- Half of one arm of a four-motor racing drone. It and its mirror twin carry one motor, and either must be replaceable alone.
- Datum: craft centre, x along the arm's centre line. The twin lies beyond that line; the next arm begins at the line y = x.
- Root: between two plates, on one M5 bolt at (32.8, 13.6). The plates' edge crosses the strut at x = 42.
- Keep clear: radius 24.4 round the craft's centre.
- Motor: stands on top at (168, 0), bell 34 across. Its four M3 screws lie on a circle of 19 or 16, at 45° to x; two fall in this half. A shaft foot 7 across hangs 1.2 below its face.
- Load on this half: 12.5 N upward in flight; 150 N up or down in a crash, without a lasting bend.
- Gate strikes, wet grass.
- 3,200 a year.

At 3,200 a year one shape should serve both halves, so the strut is a flat profile that becomes its own twin when turned over. It is routed from 6 mm aluminium 7075-T6 and anodised.

The section is 8 × 6, with a modulus of 48 mm³. The crash gives 150 × 126 / 48 = 394 N/mm² at the plates' edge, below the yield of about 500. At 5 thick it would be 567.

From the root the strut closes on the centre line at 5.2° and meets its twin at x = 132, with 0.1 between them. The root hole is 5.1, a close fit, because one bolt alone places it. The tip widens into a motor pad with two slots 3.4 wide, which take both screw circles, and half of an 8 mm hole for the shaft foot. It runs on to x = 192, 7 past the bell, so a gate post that comes along the arm meets the strut before the bell. On the pad's slanting outer edge, 16.6 from the motor's axis, the bell stands out by 0.4, and a post that comes square to that edge meets the bell first. The tip's outer corner must move from (192, 4) to (192, 7), which puts the edge 17.6 from the axis and 0.6 outside the bell.

CAD program (FreeCAD, mm):

```python
"""Strut. Half an arm, along x from the craft's centre; turned over, it is the other half."""

from math import cos, radians, sin, sqrt, tan

import FreeCAD as App
import Part
from FreeCAD import Vector

STRUT_T = 6
STRUT_W = 8
MOTOR_R = 168  # half the wheelbase
BOLT_R = 35.5
ROOT_HOLE = 5.1
M3_HOLE = 3.4
STRUT_MEET, STRUT_SPREAD, TIP_GAP = 132, 5.2, 0.1  # where two struts meet, their angle to the arm, the gap at tips and roots
MOTOR_PAD, STRUT_END = 20.5, 192
ROOT_R = 24.5  # the roots leave a cavity in the middle
MOTOR_PCD, MOTOR_PCD_SMALL, SHAFT_RELIEF = 19, 16, 8  # standard 19 and 16 motor faces, 4 x M3
BOLT_U, BOLT_V = BOLT_R * cos(radians(22.5)), BOLT_R * sin(radians(22.5))


def inner_edge(u):
    """How far a strut's inner flank lies from the arm's centre line."""
    return TIP_GAP / 2 + max(STRUT_MEET - u, 0) * tan(radians(STRUT_SPREAD))


def rounded(corners, thickness):
    """A flat plate from its corners, each with its radius."""
    points = [Vector(x, y, 0) for (x, y), _ in corners]
    plate = Part.Face(Part.makePolygon(points + points[:1])).extrude(Vector(0, 0, thickness))
    for (x, y), radius in corners:
        if radius:
            middle = Vector(x, y, thickness / 2)
            edge = min(plate.Edges, key=lambda e: e.CenterOfMass.distanceToPoint(middle))
            plate = plate.makeFillet(radius, [edge])
    return plate


def slot(start, end, width, thickness):
    """A slot along x, its end arcs centred at start and end."""
    r = width / 2
    outline = Part.Wire([
        Part.LineSegment(Vector(start, -r, 0), Vector(end, -r, 0)).toShape(),
        Part.Arc(Vector(end, -r, 0), Vector(end + r, 0, 0), Vector(end, r, 0)).toShape(),
        Part.LineSegment(Vector(end, r, 0), Vector(start, r, 0)).toShape(),
        Part.Arc(Vector(start, r, 0), Vector(start - r, 0, 0), Vector(start, -r, 0)).toShape(),
    ])
    return Part.Face(outline).extrude(Vector(0, 0, thickness))


butt = lambda r: ((r + TIP_GAP / 2) / sqrt(2), (r - TIP_GAP / 2) / sqrt(2))  # the face where neighbouring roots meet
corners = [((STRUT_MEET, inner_edge(STRUT_MEET)), 0), ((STRUT_END, TIP_GAP / 2), 0), ((STRUT_END, 4), 2), ((MOTOR_R - 1, MOTOR_PAD), 12),
           ((140, inner_edge(STRUT_MEET) + STRUT_W - 0.7), 40), ((43, inner_edge(43) + STRUT_W), 5), ((36.5, 22.5), 6), (butt(37.5), 1.5),
           (butt(ROOT_R), 1.5), ((27.5, inner_edge(27.5) - 3), 3), ((38, inner_edge(38)), 10)]

root_hole = Part.makeCylinder(ROOT_HOLE / 2, STRUT_T, Vector(BOLT_U, BOLT_V, 0))
motor = Vector(MOTOR_R, 0, 0)
shaft_relief = Part.makeCylinder(SHAFT_RELIEF / 2, STRUT_T, motor)
motor_slot = slot(MOTOR_PCD_SMALL / 2, MOTOR_PCD / 2, M3_HOLE, STRUT_T)
motor_slots = [motor_slot.rotated(Vector(0, 0, 0), Vector(0, 0, 1), angle).translated(motor) for angle in (45, 135)]

result = rounded(corners, STRUT_T).cut([root_hole, shaft_relief] + motor_slots)
Part.show(result)
```
